In a robot arm's joint, a strain-wave gear and a motor share one shaft, and this part closes the gear toward the motor and centres the shaft's bearing. It sits in an aluminium housing's 110 mm bore, in the 7 mm between the housing's shoulder and the gear case; eight M4 screws on a 102 mm circle run through both into the housing and pass 200 N m. Measured from the shoulder toward the gear, it holds a 25 × 37 × 7 mm bearing from 0 to 7 mm, pressed by a wave spring 2 mm high, then a 25 × 33 × 4 mm lip seal against the gear's grease; the gear case has a 61.8 mm opening in its middle, inside which the gear's turning parts begin at 22 mm. The bearing must stay within about 0.02 mm of the gear's axis. Sixty a year.

Concentricity decides the process: the 109.99 mm pilot and the 37.01 mm bearing seat are turned in one chucking, so they share one axis. Each has 0.01 mm of play. Aluminium 6061 expands nearly like the housing, so the pilot's fit changes by less than 0.01 mm when the joint warms by 40 K.

The disc is 7 mm thick and fills the gap between shoulder and gear case. Clamped there, it passes the torque by friction: 8 screws × 4 kN × 0.15 × 51 mm = 245 N m, against 200.

Bearing and spring need 9 mm of depth, more than the disc has. A hub of 43 mm therefore stands out toward the gear. It also takes the seal in a 33 mm bore and ends 14.5 mm from the shoulder, 7.5 mm short of the turning parts. The bearing slides in its seat, so the spring can take up its play. Eight 4.5 mm holes are drilled last.

The part in CadQuery (millimetres):

```python
"""Large front flange. The front bearing slides in its seat, on a wave spring; seat and pilot are turned in one chucking, and the flange is gauged and paired with its housing. The housing's shoulder is at z = 48, and the gear lies below it."""

import cadquery as cq

CLEAR = {3: 3.4, 4: 4.5, 5: 5.5, 6: 6.6, 8: 9}
LEAD_IN = 0.5
PILOT_PLAY = 0.01

count = 8
gear_d, gear = 110, (14, 41)
gear_circle, gear_screw = 102, (4, 45)
front, bearing = 48, (25, 37, 7)
lip, shaft_seal, preload = 33, 4, 2

r, seat, low = (gear_d - PILOT_PLAY) / 2, (bearing[1] + PILOT_PLAY) / 2, front - bearing[2] - preload
hub = low - shaft_seal - 1.5

flange = (
    cq.Workplane("XZ")
    .polyline([
        (lip / 2 + 0.3, hub), (seat + 2.5, hub), (seat + 3, hub + LEAD_IN), (seat + 3, gear[1]),
        (r, gear[1]), (r, front - LEAD_IN), (r - LEAD_IN, front),
        (seat + 0.3, front), (seat, front - 0.3), (seat, low), (lip / 2, low), (lip / 2, hub + 0.3),
    ])
    .close()
    .revolve(360, (0, 0), (0, 1))
)

screw_holes = (
    cq.Workplane("XY", origin=(0, 0, gear[1]))
    .polarArray(gear_circle / 2, 180 / count, 360, count)
    .circle(CLEAR[gear_screw[0]] / 2)
    .extrude(front)
)

result = flange.cut(screw_holes)
```
